- Carries gears, bearings and two motors of a boring bar drive; greased, outdoors. 300 a year.
- Datum: bar axis (0, 0), across and up; depth from the motor faces. Cover from depth 54 mm.
- Axes: main motor (202, -26), idler (116.2, -3.3), lead screw (116, 81), feed motor (205, 99), 8 mm feed idler pin (169.7, 86.2).
- Bearings: bar 95 × 10 from depth 11, 90 mm seal outside it; planet carrier 95 × 10 from 20; idler 47 × 14 from 9; screw 47 × 9 from 7.
- Gear tips: bar 115, idler 127.5, both from depth 33; screw wheel 69, from 19.
- Main motor: pilot 110, ring gear behind it to depth 18, held by four 4 mm pins on a 102 circle; four M8 on a 145 circle. Feed motor: pilot 73, four M5 on a 69.6 square.
- Four M10 screws pass through on a 100 square round the bar.
- Loads: 4 kN peak across idler seat, 2.6 kN along screw.

Six axes must stay parallel in one stiff, closed box. At 300 a year a sand casting in A356 needs only a pattern, while a die would cost far more and a solid block would mostly become chips.

The mould parts 3 mm from the motor faces. Outside walls have 1° of draft and the gear room 1.5°. Walls are cast 6 mm thick at the seam and 9 mm round the bar. The room steps down from boss to boss, so each bearing gets its own depth without a thick floor everywhere.

Cast walls vary, so the room is milled 3 mm clear of the three large gears' tips. That leaves 5.25 mm of wall beside the idler. The bearing seats are all bored from the cover side, which helps hold their centres. The motor pilots are bored from the other side. The bar seal's lead-in is drawn 0.8 mm long at 45°, which can cut the seal's rubber as it is pressed in; it must become 1.5 mm long at 15° before the case is made. Weak spots are the 2 mm shoulder between the main motor's pilot bore and the carrier's bearing, and the 1.5 mm of wall between that bearing's seat and each hole for the ring gear's pins.

The model, in build123d:

```python
"""Gear case."""

import functools
import math
from build123d import *

BAR = (0, 0)
MAIN = (202, -26)
SCREW = (116, 81)
FEED = (205, 99)
MAIN_MODULE, PINION_TEETH, IDLER_TEETH, BAR_TEETH = 2.5, 22, 49, 44
FEED_MODULE, FEED_PINION_TEETH, FEED_IDLER_TEETH, FEED_WHEEL_TEETH = 1.5, 22, 28, 44


def polar(radius, angle, centre=(0, 0)):
    return centre[0] + radius * math.cos(math.radians(angle)), centre[1] + radius * math.sin(math.radians(angle))


def heading(a, b):
    return math.degrees(math.atan2(b[1] - a[1], b[0] - a[0]))


def circle_of(radius, count, first=0, centre=(0, 0)):
    return [polar(radius, first + 360 * k / count, centre) for k in range(count)]


def square_of(side, centre=(0, 0)):
    return circle_of(side / math.sqrt(2), 4, 45, centre)


def idler_centre(a, b, module, teeth_a, teeth, teeth_b, side):
    """Where an idler meshes with the gears at a and b, left (1) or right (-1) of the line between them."""
    to_a, to_b, span = module * (teeth_a + teeth) / 2, module * (teeth + teeth_b) / 2, math.dist(a, b)
    return polar(to_a, heading(a, b) + side * math.degrees(math.acos((to_a**2 + span**2 - to_b**2) / (2 * to_a * span))), a)


IDLER = idler_centre(BAR, MAIN, MAIN_MODULE, BAR_TEETH, IDLER_TEETH, PINION_TEETH, 1)
FEED_IDLER = idler_centre(SCREW, FEED, FEED_MODULE, FEED_WHEEL_TEETH, FEED_IDLER_TEETH, FEED_PINION_TEETH, -1)
SEAT_PLAY = 0.015  # H7 seats: the outer rings stand still, and slide in cold
DOWEL_FIT = 0.01
EDGE, SEAL_EDGE = 0.5, 0.8  # lead-in chamfers at 45 degrees; the longer one is for a seal's bore
TIP_ROOM = 3  # milled clear round the gears' tips, wherever the cast wall stands
CLEAR = {2.5: 2.9, 3: 3.4, 4: 4.5, 5: 5.5, 6: 6.6, 8: 9, 10: 11}
PITCH = {2.5: 0.45, 3: 0.5, 4: 0.7, 5: 0.8, 6: 1, 8: 1.25, 10: 1.5, 12: 1.75}
B6815 = (75, 95, 10)
B6204 = (20, 47, 14)
B7906 = (30, 47, 9)
BAR_SEAL = (75, 90, 8)
FACE = 3
SEAM = 54
FLOOR = 12
DRAFT = 1
POCKET_DRAFT = 1.5
CAST_FILLET = 2.5
BAR_R, LOBE_R, LOBE_SPAN, LOBE_BLEND = 69, 14, 100, 16
SCREW_R, FEED_R = 43, 29
MAIN_R, IDLER_R, CORNER_R = 63, 72, 12
WALL, BAR_WALL = 6, 9
WEB = [(50, 30), (100, 40), (80, 83), (50, 56)]  # between the upper inner lobe and the screw's round
WEB_POCKET = ((80, 55), 12)
WEB_BLEND, WAIST_BLEND, POCKET_BLEND = 4, 14, 5
LAND = [(203, 122), (203, 128.4), (159, 128.4), (156, 125), (156, 122)]  # low step along the top
GUSSET = 6.5  # at the foot of the feed motor's pad
FEED_PAD = 15
MAIN_PAD, MAIN_TAP, FEED_TAP = 22, 16, 11.5
LOBES = square_of(LOBE_SPAN)  # four M10 bolts of the bar's bearing support pass through these
LOBE_SINK_D, LOBE_SINK = 18, 11
SCREW_HOLE_D = 31
LIP, LIP_D = 2.5, 76
COVER_SCREWS = [(155, 117.5), (235, 65), (250, 5), (224, -77), (170, -81)]  # the second one's post also keeps a feed bolt's hole blind
COVER_TAP = 16
BESIDE_LOBE = 65.5
BAR_SCREW_TAP = 11
BAR_SCREWS = [polar(BESIDE_LOBE, angle) for angle in (55, 125, 235, 305)]  # hold the cover round the bar
DOWELS = [polar(BESIDE_LOBE, 145), polar(MAIN_R - 7, -12, MAIN)]
DOWEL_D = 5
DOWEL_SUNK = 10
JACKS = [polar(BESIDE_LOBE, 215), (148, -82), (244, 29)]
POST_R = 7
BAR_BOSS_R, CARRIER_BOSS_R, SEAT_BOSS_R, BOLT_BOSS_R, BOSS_BLEND = 70, 68, 31.5, 19, 4
SOCKET_BOSS = (((SCREW[0] - 5, SCREW[1]), 40), (COVER_SCREWS[0], 16))  # takes in the nearest screw's post
FEED_BOLT_RIB_R = 10  # keeps the feed motor's inner bolt hole blind
IDLER_ROOM_D, CARRIER_ROOM_D = 56, 98  # clear the way to the bearing seats
SEAT_RELIEF_D, SEAT_RELIEF = 38, 1  # under an inner ring
BAR_BEARINGS = (11, 56)
IDLER_BEARINGS = (9, 55)
CARRIER_BEARINGS = (20, 55)
SOCKET_BEARINGS = (7, 55)
MAIN_GEARS = 33
FEED_GEARS = 19
RING_AT, RING_WIDTH = 4, 14
SIDE_PLAY = 0.3
BOSS_TOP = IDLER_BEARINGS[0] + B6204[2]
CARRIER_BOSS_TOP = CARRIER_BEARINGS[0] + B6815[2]
SOCKET_BOSS_TOP = SOCKET_BEARINGS[0] + B7906[2] + 1
CARRIER_LIP_D, FEED_HOLE_D, PIN_BOSS_R = 90, 40, 16
RING_PIN_R = 51
RING_PIN_D = 4
RING_PIN_LENGTH = 20
RING_PIN_AT = 7
RING_PIN_FLOOR = RING_PIN_AT + RING_PIN_LENGTH + 0.6
RING_PINS = circle_of(RING_PIN_R, 4, 45)
PIN_SHANK_D = 8
PIN_SHANK = 11
CASE_PIN_HOLE_D = PIN_SHANK_D - DOWEL_FIT  # keeps the feed idler's pin tight in the warm case
MAIN_SIZE = 130
MAIN_CORNER = 8
MAIN_PILOT = 110
MAIN_PCD = 145
MAIN_BOLTS = circle_of(MAIN_PCD / 2, 4, 45)
FEED_SIZE = 83
FEED_CORNER = 4
FEED_PILOT, FEED_PILOT_HEIGHT, FEED_BOLTS = 73, 2, square_of(69.6)
ON_BASE = (Align.CENTER, Align.CENTER, Align.MIN)


def belt(*wheels):
    """The outline round circles (centre, radius), given anticlockwise."""
    following = wheels[1:] + wheels[:1]
    leave = [heading(a, b) - math.degrees(math.acos((ra - rb) / math.dist(a, b))) for (a, ra), (b, rb) in zip(wheels, following)]
    with BuildSketch() as outline:
        with BuildLine():
            for k, ((centre, radius), (next_centre, next_radius)) in enumerate(zip(wheels, following)):
                CenterArc(centre, radius, leave[k - 1], (leave[k] - leave[k - 1]) % 360)
                Line(polar(radius, leave[k], centre), polar(next_radius, leave[k], next_centre))
        make_face()
    return outline.sketch


def corners(outline, inward):
    """The vertices at which an outline turns sharply inward, or outward."""
    face, found = outline.face(), []
    for vertex in outline.vertices():
        inside = sum(face.is_inside((*polar(0.05, 15 * k + 1, (vertex.X, vertex.Y)), vertex.Z)) for k in range(24))
        if inside > 12 if inward else inside < 12:
            found.append(vertex)
    return found


def grown(sketch, by=0):
    """An outline of plain lines and arcs, anticlockwise, moved outward where it is smooth."""
    wire = sketch.face().outer_wire()
    runs = [[edge @ t for t in (0, 0.5, 1)] + [edge.geom_type == GeomType.LINE] for edge in wire.order_edges()]
    if sum(a.cross(b).Z + b.cross(c).Z for a, b, c, _ in runs) < 0:
        runs = [[c, b, a, straight] for a, b, c, straight in runs[::-1]]
    edges = [Edge.make_line(a, c) if straight else Edge.make_three_point_arc(a, b, c) for a, b, c, straight in runs]
    moved = [[edge @ t + (edge % t).cross(Vector(0, 0, by)) for t in (0, 0.5)] for edge in edges]
    return Face(Wire([Edge.make_line(a, c) if run[3] else Edge.make_three_point_arc(a, b, c) for run, (a, b), (c, _) in zip(runs, moved, moved[1:] + moved[:1])]))


def seat_d(bearing):
    return bearing[1] + SEAT_PLAY


def lean(height, angle=DRAFT):
    return height * math.tan(math.radians(angle))


def tip_d(module, teeth):
    return module * (teeth + 2)


def around(centre, points):
    return [(centre[0] + x, centre[1] + y) for x, y in points]


def bore(centres, d, start, end, lead_in=False, on=Plane.XY, edge=EDGE):
    """Holes square to a plane, from one station to another, with a chamfer at the mouth if wanted."""
    way = on.z_dir * math.copysign(1, end - start)
    with Locations([Plane(on.from_local_coords((*centre, start)), x_dir=on.x_dir, z_dir=way) for centre in centres]):
        Cylinder(d / 2, abs(end - start), align=ON_BASE, mode=Mode.SUBTRACT)
        if lead_in:
            Cone(d / 2 + edge, d / 2, edge, align=ON_BASE, mode=Mode.SUBTRACT)


def tapped(centres, d, start, depth, on=Plane.XY):
    """Blind threads of a signed depth, drilled two pitches deeper."""
    bore(centres, d, start, start + depth, on=on)
    bore(centres, d - PITCH[d], start, start + depth + math.copysign(2 * PITCH[d], depth), on=on)


def prism(outline, start, end, mode=Mode.ADD):
    extrude(outline.moved(Pos(0, 0, start)), end - start, dir=(0, 0, 1), mode=mode)


@functools.cache
def housing_outline():
    with BuildSketch() as outline:
        Circle(BAR_R)
        with Locations(LOBES):
            Circle(LOBE_R)
        fillet(corners(outline, True), LOBE_BLEND)
    return grown(outline.sketch)


@functools.cache
def case_outline():
    """The outside of case and cover at their seam."""
    with BuildSketch() as outline:
        add(housing_outline())
        add(belt((IDLER, IDLER_R), (around(MAIN, MAIN_BOLTS)[2], CORNER_R), (MAIN, MAIN_R)))
        add(belt((MAIN, MAIN_R), (FEED, FEED_R), (SCREW, SCREW_R)))
        Polygon(*WEB, align=None)
        fillet([v for v in corners(outline, True) if v.Y < 0], WAIST_BLEND)
        fillet(corners(outline, True), WEB_BLEND)
    return grown(outline.sketch)


@functools.cache
def pocket_outline():
    """The gear room at the seam, round the posts for screws, dowel and jacking screw"""
    with BuildSketch() as outline:
        Circle(BAR_R - BAR_WALL)
        add(belt((IDLER, IDLER_R - WALL), (MAIN, MAIN_R - WALL)))
        add(belt((MAIN, MAIN_R - WALL), (FEED, FEED_R - WALL), (SCREW, SCREW_R - WALL)))
        with Locations(WEB_POCKET[0]):
            Circle(WEB_POCKET[1])
        with Locations(*COVER_SCREWS, DOWELS[1], JACKS[2]):
            Circle(POST_R, mode=Mode.SUBTRACT)
        fillet(corners(outline, True) + corners(outline, False), POCKET_BLEND)
    return grown(outline.sketch)


def pad_outline(centre, size, corner):
    with BuildSketch() as outline:
        with Locations(centre):
            RectangleRounded(size, size, corner)
    return outline.sketch


def drafted(outline, start, end, angle=DRAFT):
    """A prism from the outline at one station that narrows toward the other."""
    way = math.copysign(1, end - start)
    with BuildPart() as body:
        prism(outline, start, end)
        draft(body.faces().filter_by(Plane.XY, reverse=True), Plane((0, 0, start), z_dir=(0, 0, way)), angle)
    return body.part


def case_pads():
    return [grown(housing_outline(), lean(SEAM - FACE)), pad_outline(MAIN, MAIN_SIZE, MAIN_CORNER), pad_outline(FEED, FEED_SIZE, FEED_CORNER)]


def rounds(centres, radius):
    with BuildSketch() as outline:
        with Locations(centres):
            Circle(radius)
    return outline.sketch


def gear_room(floor, bosses):
    """The room from the seam to a floor, round the bosses that stand on it, with draft and fillets"""
    with BuildSketch() as outline:
        add(pocket_outline())
        if bosses:
            add(bosses, mode=Mode.SUBTRACT)
            fillet(corners(outline, False), BOSS_BLEND)
    with BuildPart() as room:
        add(drafted(outline.sketch, SEAM, floor, POCKET_DRAFT))
        fillet(room.edges().group_by(Axis.Z)[0 if floor < SEAM else -1], CAST_FILLET)
    return room.part


@functools.cache
def case_casting():
    """The case before its seats and holes; the mould parts at FACE."""
    # The gear room steps down from the top of one boss to the next
    steps = [(CARRIER_BOSS_TOP, rounds([MAIN], CARRIER_BOSS_R)),
             (BOSS_TOP, rounds([BAR], BAR_BOSS_R) + rounds([IDLER], SEAT_BOSS_R) + rounds(around(MAIN, MAIN_BOLTS)[1:3], BOLT_BOSS_R)),
             (FEED_GEARS - SIDE_PLAY, rounds([FEED_IDLER], PIN_BOSS_R)),
             (SOCKET_BOSS_TOP, belt(*SOCKET_BOSS) + belt(*((centre, FEED_BOLT_RIB_R) for centre in (SCREW, around(FEED, FEED_BOLTS)[2], FEED_IDLER)))),
             (FLOOR, None)]
    with BuildPart() as room:
        for k, (floor, _) in enumerate(steps):
            add(gear_room(floor, [bosses for _, bosses in steps[:k]]))
    with BuildPart() as casting:
        add(drafted(grown(case_outline(), lean(SEAM - FACE)), FACE, SEAM))
        for pad in case_pads():
            add(drafted(pad, FACE, 0))
        add(drafted(case_pads()[1], FACE, MAIN_PAD))
        add(drafted(case_pads()[2], FACE, FEED_PAD))
        with BuildSketch() as land:
            Polygon(*LAND, align=None)
        add(drafted(land.sketch, FACE, SEAM))
        side, top = FEED[0] - FEED_SIZE / 2, FEED[1] + FEED_R
        with BuildSketch() as gusset:
            Polygon((side + 1, top - 3), (side + 1, top + GUSSET + 1), (side - GUSSET - 3, top - 3), align=None)
        add(drafted(gusset.sketch, FACE, FEED_PAD))
        add(room.part, mode=Mode.SUBTRACT)
    return casting.part


def bar_seats(face, sleeve_end, bearing_floor, top):
    """Lip, seal seat and bearing seat for the sleeve, from an outer face inward."""
    way = math.copysign(1, top - face)
    bore([BAR], LIP_D, face, top, True)
    bore([BAR], BAR_SEAL[1], bearing_floor, sleeve_end + way * LIP, True, edge=SEAL_EDGE)
    bore([BAR], seat_d(B6815), top, bearing_floor, True)


def relieved_seat(centre, bearing, top, floor):
    """Its floor bears on the outer ring only."""
    bore([centre], seat_d(bearing), top, floor, True)
    bore([centre], SEAT_RELIEF_D, top, floor + math.copysign(SEAT_RELIEF, floor - top))


TIP_ROOMS = [(centre, tip_d(module, teeth) + 2 * TIP_ROOM, floor) for centre, module, teeth, floor in (
    (BAR, MAIN_MODULE, BAR_TEETH, MAIN_GEARS - 1), (IDLER, MAIN_MODULE, IDLER_TEETH, MAIN_GEARS - 1),
    (SCREW, FEED_MODULE, FEED_WHEEL_TEETH, FEED_GEARS - 1))]

with BuildPart() as case:
    add(case_casting())
    bar_seats(0, 0, BAR_BEARINGS[0], BOSS_TOP)
    bore(LOBES, CLEAR[10], 0, SEAM)
    bore(LOBES, LOBE_SINK_D, 0, LOBE_SINK)
    bore([SCREW], SCREW_HOLE_D, 0, SOCKET_BOSS_TOP)
    # Seats of the gear trains
    for centre, d, floor in TIP_ROOMS:
        bore([centre], d, SEAM, floor)
    relieved_seat(SCREW, B7906, SOCKET_BOSS_TOP, SOCKET_BEARINGS[0])
    bore([IDLER], IDLER_ROOM_D, CARRIER_BOSS_TOP, BOSS_TOP)
    relieved_seat(IDLER, B6204, BOSS_TOP, IDLER_BEARINGS[0])
    bore([MAIN], CARRIER_ROOM_D, SEAM, CARRIER_BOSS_TOP)
    bore([MAIN], seat_d(B6815), CARRIER_BOSS_TOP, CARRIER_BEARINGS[0], True)
    bore([MAIN], CARRIER_LIP_D, 0, CARRIER_BOSS_TOP)
    bore(around(MAIN, RING_PINS), RING_PIN_D - DOWEL_FIT, RING_AT + RING_WIDTH, RING_PIN_FLOOR)
    bore([FEED_IDLER], CASE_PIN_HOLE_D, FEED_GEARS - SIDE_PLAY, FEED_GEARS - SIDE_PLAY - PIN_SHANK - 1)
    # Motor faces
    bore([MAIN], MAIN_PILOT, 0, RING_AT + RING_WIDTH, True)
    tapped(around(MAIN, MAIN_BOLTS), 8, 0, MAIN_TAP)
    bore([FEED], FEED_PILOT, 0, FEED_PILOT_HEIGHT + EDGE, True)
    bore([FEED], FEED_HOLE_D, FEED_PILOT_HEIGHT + EDGE, FEED_GEARS, True)
    tapped(around(FEED, FEED_BOLTS), 5, 0, FEED_TAP)
    # Split face
    tapped(COVER_SCREWS, 6, SEAM, -COVER_TAP)
    tapped(BAR_SCREWS, 5, SEAM, -BAR_SCREW_TAP)
    bore(DOWELS, DOWEL_D - DOWEL_FIT, SEAM, SEAM - DOWEL_SUNK - 1)

result = case.part
```
